This cap closes the bottom outlet of a drone's 10-litre pesticide tank and connects the suction line. The neck is 46 mm across with a 34 mm bore; its right-hand thread is a ridge 1.5 mm high and 2.3 mm wide at its root, of 5 mm pitch, running one and a half turns between about 8 and 16 mm from the neck's end. A strainer's rim, 37.6 mm across and 2.7 mm thick, lies on the neck's end inside a 38 x 3.5 mm O-ring, and the cap must clamp both. The suction fitting has a G1/4 thread 7 mm long. Liquid weighs on the cap with a few newtons, about 30 N in a hard landing. It must stay tight against pesticides and come off by hand for cleaning. 1,200 a year.

Polypropylene stands the chemicals and is cheap to mould. An unscrewing core for the thread would not pay at 1,200 a year, so I mould the cap on a plain core and cut its thread on the lathe.

The cap is 55 mm across and 21 mm high, with a 2.5 mm crown. Its flat inside presses the strainer's rim on the neck, so the rim sets the gap at 2.7 mm. The 3.5 mm O-ring is then squeezed by 23%, however hard the cap is turned.

The bore is 46.8 mm, 0.8 mm over the neck. The thread is a square groove, 2.5 mm wide for the 2.3 mm ridge. Between it and the crown a relief, 10.8 mm long, gives the threading tool its run-out; about 2 mm of wall remains there.

A boss, 7 mm high and 19 mm across, stands outside the crown. Together they give 9.5 mm of G1/4 thread for the fitting's 7 mm, with at least 2.5 mm of wall round it.

The part in FreeCAD (millimetres):

```python
"""Sump cap."""

from math import radians, tan
import FreeCAD as App
import Part
from FreeCAD import Vector

G14 = 13.16
DRAFT = 3
SUMP_D = 46
CAP_H = 29
CAP_T = 2.5
CAP_PITCH, CAP_PLAY, CAP_GROOVE, CAP_RELIEF = 5, 0.8, 2.5, 10.8
RIDGE_H = 1.5
GROOVE_Z = -18.5
SEAL_SEAT = 0.2
SUMP_CAP_D, SUMP_CAP_H, SUMP_BOSS = 55, 21, 7
Z = Vector(0, 0, 1)


def drill(shape, at, way, d, depth):
    return shape.cut(Part.makeCylinder(d / 2, depth, Vector(*at), way))


def cast_cone(radius, start, end):
    length = abs(end - start)
    way = Z if end > start else -Z
    return Part.makeCone(radius, radius - length * tan(radians(DRAFT)), length, Vector(0, 0, start), way)


def half_turns(section, count):
    """A section of (radius, z) swept up a right-handed helix, half a turn at a time."""
    points = [Vector(x, 0, z) for x, z in section]
    profile = Part.makePolygon(points + points[:1])
    helix = Part.makeHelix(CAP_PITCH, CAP_PITCH / 2, section[0][0])
    helix.translate(Vector(0, 0, section[0][1]))
    half = Part.Wire(helix).makePipeShell([profile], True, True)
    return [
        half.rotated(Vector(0, 0, 0), Z, 180 * n).translated(Vector(0, 0, n * CAP_PITCH / 2))
        for n in range(count)
    ]


def cap_thread(cap, neck):
    """Bores the cap, and cuts its relief and its square thread."""
    r, z = (neck + CAP_PLAY) / 2, GROOVE_Z - 2 * CAP_PITCH
    cap = drill(cap, (0, 0, -SEAL_SEAT), -Z, 2 * r, CAP_H)
    for groove in half_turns([(x, z + s * CAP_GROOVE / 2) for x, s in ((r - 0.5, -1), (r + RIDGE_H - 0.03, -1), (r + RIDGE_H - 0.03, 1), (r - 0.5, 1))], 8):
        cap = cap.cut(groove)
    return drill(cap, (0, 0, -SEAL_SEAT), -Z, 2 * (r + RIDGE_H), CAP_RELIEF)


def cap_core(neck, height):
    """The room in a cap as moulded, before its thread is cut."""
    r = (neck + CAP_PLAY) / 2 - 0.2
    return Part.makeCone(r, r - 0.3, height - CAP_T, Vector(0, 0, CAP_T - height))


def screw_cap(d, neck, height):
    """The inside of its crown lies on z = 0, the skirt hangs below."""
    cap = Part.makeCone(d / 2, d / 2 - 0.8, height, Vector(0, 0, CAP_T - height))
    rim = [e for e in cap.Edges if e.CenterOfMass.z > CAP_T - 0.01]
    cap = cap.makeFillet(2.5, rim)
    return cap.cut(cap_core(neck, height))


def sump_cap_moulding():
    cap = screw_cap(SUMP_CAP_D, SUMP_D, SUMP_CAP_H)
    cap = cap.fuse(cast_cone(9.5, CAP_T, CAP_T + SUMP_BOSS)).removeSplitter()
    return cap.cut(cast_cone(5.8, CAP_T + SUMP_BOSS, 0))


cap = sump_cap_moulding()
cap = cap_thread(cap, SUMP_D)
cap = drill(cap, (0, 0, -1), Z, G14, CAP_T + SUMP_BOSS + 2)

result = cap
Part.show(result)
```
